At the end of a robot's boom, this plate carries the wrist's pitch drive and left bearing, 30 a year, outdoors. From the boom's middle plane, the gearmotor's face is at 50 mm, with a 42 mm pilot and six M8 threads on a 76 mm circle; the wrist's cheek turns at 77 mm; a 30 × 47 × 9 bearing and a 35 × 47 × 7 seal lie between; and two 20 mm posts, 96 mm behind the pitch axis, 56 mm below and 36 mm above it, enter the inner face by 3 mm to hold the opposite plate. The boom's open end is 70 mm behind the axis, its 3.4 mm walls are 143 mm apart inside and its inner height runs from 71.6 mm below the axis to 51.6 mm above, the drive peaks at 330 N m, and ahead of the axis the wrist sweeps everything beyond 84 mm from it. A 1.5 mm sheet cap wraps the plates' top, front and underside, and laps the boom's roof and floor, 55 mm above and 75 mm below the axis, on a 1.6 mm gasket. One M4 screw holds it in each plate's top edge and one in the bottom edge, 52 mm behind the axis and 62 mm from the middle plane.

The plate is 25 mm thick, from the motor's face to 2 mm short of the cheek. One 47 mm bore takes bearing and seal in line, and a 42 mm hole behind it centres the gearmotor, so shaft and gear share an axis. The motor's screw heads are sunk below the surface, because the cheek passes over them.

Behind the boom's end the plate steps in to a tongue that enters the boom. It leaves 0.76 mm at the side for a shim, since welded walls vary. Two 8 mm dowels, 88 mm apart, take the torque: 330 / 0.088 = 3.75 kN each from the drive alone. Four M6 screws only clamp.

The front is round about the axis above. Below, a 36 mm radius takes off a corner that would stand 95 mm out and meet the wrist. A window lightens the tongue.

Bearing seat, pilot and steps in one piece call for milling from a 6061 block, turned over once. It is then stood on edge twice, to drill and tap the M4 holes for the cap.

The part in CadQuery (millimetres):

```python
"""Left head plate."""

import math
import cadquery as cq

T08 = 0.76
T34 = 3.42
GASKET = 1.6
PITCH = {3: 0.5, 4: 0.7, 5: 0.8, 6: 1, 8: 1.25, 10: 1.5, 12: 1.5, 16: 1.5}  # M12 and M16: gland threads, EN 60423
CLEAR = {3: 3.4, 4: 4.5, 5: 5.5, 6: 6.6, 8: 9, 10: 11}


def grid(us, vs):
    return [(u, v) for u in us for v in vs]


DOWEL = 8
BOOM_L = 1120
BOOM_END = 1050
BOOM_Y = 75
BOOM_TOP = 55
BOOM_LOW = -75
HEAD_IN, HEAD_TOP, HEAD_LOW, HEAD_JOINT, HEAD_BACK, HEAD_CHIN = 50, BOOM_TOP + GASKET, BOOM_LOW - GASKET, BOOM_END - BOOM_L, -172, 36
TONGUE_Y, TONGUE_TOP, TONGUE_LOW = BOOM_Y - T34 - T08, BOOM_TOP - T34 - 0.8, BOOM_LOW + T34 + 0.8  # what enters the welded boom; shims take up its width
HEAD_SCREWS = grid([-160, -120], [-54, 34])
CAP_SCREWS = [(-52, 62)]
HEAD_DOWELS, HEAD_POSTS, HEAD_POST_D = grid([-140], [-54, 34]), grid([-96], [-56, 36]), 20  # 4.2 kN on a dowel at the pitch drive's peak
HEAD_POST_SEAT = HEAD_IN + 12  # the posts' screw heads lie under the shims
PITCH_SCREWS, PITCH_BEARING, PITCH_BEARING_AT = (76, 6), (30, 47, 9), 55  # 6906


def tapped(centres, m, mouth, end):
    """Blind tapped holes: the thread to 'end', the tap drill three pitches further."""
    drill = round(m - PITCH[m] + 0.01, 1)
    bottom = end + math.copysign(3 * PITCH[m], end - mouth)
    thread = cq.Workplane("XY", origin=(0, 0, mouth)).pushPoints(centres).circle(m / 2).extrude(end - mouth)
    tip = cq.Workplane("XY", origin=(0, 0, mouth)).pushPoints(centres).circle(drill / 2).extrude(bottom - mouth)
    return thread.union(tip)


relief = HEAD_JOINT - 11
thickness = BOOM_Y - HEAD_IN
inner = cq.Workplane("XZ", origin=(0, HEAD_IN, 0))
outer = cq.Workplane("XZ", origin=(0, BOOM_Y, 0))

plate = (
    cq.Workplane("XZ", origin=(0, HEAD_IN, 0))
    .moveTo(HEAD_BACK + 3, TONGUE_LOW)
    .lineTo(relief, TONGUE_LOW)
    .lineTo(relief, TONGUE_LOW + 1)
    .tangentArcPoint((5, 5))
    .lineTo(HEAD_JOINT - 5, TONGUE_LOW + 6)
    .tangentArcPoint((5, -5))
    .lineTo(HEAD_JOINT, HEAD_LOW)
    .lineTo(HEAD_TOP - HEAD_CHIN, HEAD_LOW)
    .tangentArcPoint((HEAD_CHIN, HEAD_CHIN))
    .lineTo(HEAD_TOP, 0)
    .tangentArcPoint((-HEAD_TOP, HEAD_TOP))
    .lineTo(HEAD_JOINT, HEAD_TOP)
    .lineTo(HEAD_JOINT, TONGUE_TOP - 1)
    .tangentArcPoint((-5, -5))
    .lineTo(relief + 5, TONGUE_TOP - 6)
    .tangentArcPoint((-5, 5))
    .lineTo(relief, TONGUE_TOP)
    .lineTo(HEAD_BACK + 3, TONGUE_TOP)
    .lineTo(HEAD_BACK, TONGUE_TOP - 3)
    .lineTo(HEAD_BACK, TONGUE_LOW + 3)
    .close()
    .extrude(-thickness)
)

# the shoulder closes the boom's end
plate = (
    plate.copyWorkplane(outer)
    .moveTo((HEAD_BACK + HEAD_JOINT) / 2, (HEAD_LOW + HEAD_TOP) / 2)
    .rect(HEAD_JOINT - HEAD_BACK, HEAD_TOP - HEAD_LOW)
    .cutBlind(BOOM_Y - TONGUE_Y)
)

plate = plate.copyWorkplane(outer).circle(PITCH_BEARING[1] / 2).cutBlind(BOOM_Y - PITCH_BEARING_AT)
plate = plate.faces(">Y").edges(cq.selectors.RadiusNthSelector(0)).chamfer(0.6)
plate = plate.copyWorkplane(inner).pushPoints([(0, 0)]).hole(42)

# lightening, inside the boom
plate = plate.cut(inner.center(-121, -10).rect(70, 56).extrude(-thickness).edges("|Y").fillet(12))

plate = (
    plate.copyWorkplane(inner)
    .pushPoints(HEAD_DOWELS).hole(DOWEL)
    .copyWorkplane(inner)
    .pushPoints(HEAD_POSTS).cboreHole(CLEAR[8], HEAD_POST_D, 3)
    .copyWorkplane(outer)
    .pushPoints(HEAD_POSTS).circle(13.5 / 2).cutBlind(BOOM_Y - HEAD_POST_SEAT)
    .copyWorkplane(inner)
    .pushPoints(HEAD_SCREWS).hole(6)
    .copyWorkplane(inner)
    .polarArray(PITCH_SCREWS[0] / 2, 0, 360, PITCH_SCREWS[1]).hole(CLEAR[8])
    .copyWorkplane(outer)
    .polarArray(PITCH_SCREWS[0] / 2, 0, 360, PITCH_SCREWS[1]).circle(13.5 / 2).cutBlind(thickness - 14)
)

for edge, way in ((HEAD_TOP, -1), (HEAD_LOW, 1)):
    plate = plate.cut(tapped(CAP_SCREWS, 4, edge, edge + way * 10))

result = plate
```
